- Cover under the middle of a three-jaw gripper. It keeps dry chips out of the drive.
- Datum: the gripper's axis and its flat underside.
- It lies in a round recess, 31.2 across and 2 deep, and must not stand out.
- Three jaws pass through at 30°, 150° and 270°. Each is 7.98 wide, and its inner end moves between 10 and 14 from the axis. From 2.3 above the underside, a hook on each jaw reaches 7.2 further in.
- A moving cam comes down to 2.3 above the underside.
- M3 threads on radius 11 at 90°, 210° and 330°, for countersunk screws with 6 mm heads.
- No working load, but parts and fingers knock against it.
- 1,500 a year.

This is a flat cover, so it is laser-cut from 2 mm stainless 304 sheet. That fills the recess flush and leaves 0.3 mm under the cam. Stainless needs no coating where parts rub on it.

Three notches let the jaws through. They are 8.4 mm wide, 0.21 mm clear on each side, which keeps the gap for chips small. They start 8.5 mm from the axis, so a closed jaw stays 1.5 mm off the plate. An open jaw leaves 5.5 mm of notch free at its inner end. There its hook and the cam cover the notch, 0.3 mm above the plate.

The disc is 31 mm across, 0.1 mm clear all round. Its three holes are drilled 3.4 mm and countersunk to 6 mm in a jig. The countersink is 1.3 mm deep, so 0.7 mm of straight hole remains below it. Tumbling takes off the burrs.

CAD program (CadQuery, mm):

```python
"""End plate."""

from math import cos, radians, sin
import cadquery as cq

JAW_ANGLES = (270, 30, 150)
BOLT_ANGLES = (330, 90, 210)
END_PLATE_D = 31
END_PLATE_T = 2
END_NOTCH_R = 8.5
END_NOTCH_W = 8.4
END_SCREW_R, END_SCREW_HEAD = 11, 6
M3_CLEAR = 3.4
OUT = 40  # a length that runs clear of any piece


def polar(r, angle):
    return (r * cos(radians(angle)), r * sin(radians(angle)))


plate = (
    cq.Workplane("XY")
    .circle(END_PLATE_D / 2)
    .extrude(END_PLATE_T)
    .polarArray(END_NOTCH_R + OUT / 2, JAW_ANGLES[0], 360, 3)
    .rect(OUT, END_NOTCH_W)
    .cutThruAll()
)

# the screw heads sit in the underside, where angles run the other way
result = (
    plate.faces("<Z")
    .workplane(origin=(0, 0, 0))
    .pushPoints([polar(END_SCREW_R, -a) for a in BOLT_ANGLES])
    .cskHole(M3_CLEAR, END_SCREW_HEAD, 90)
)
```
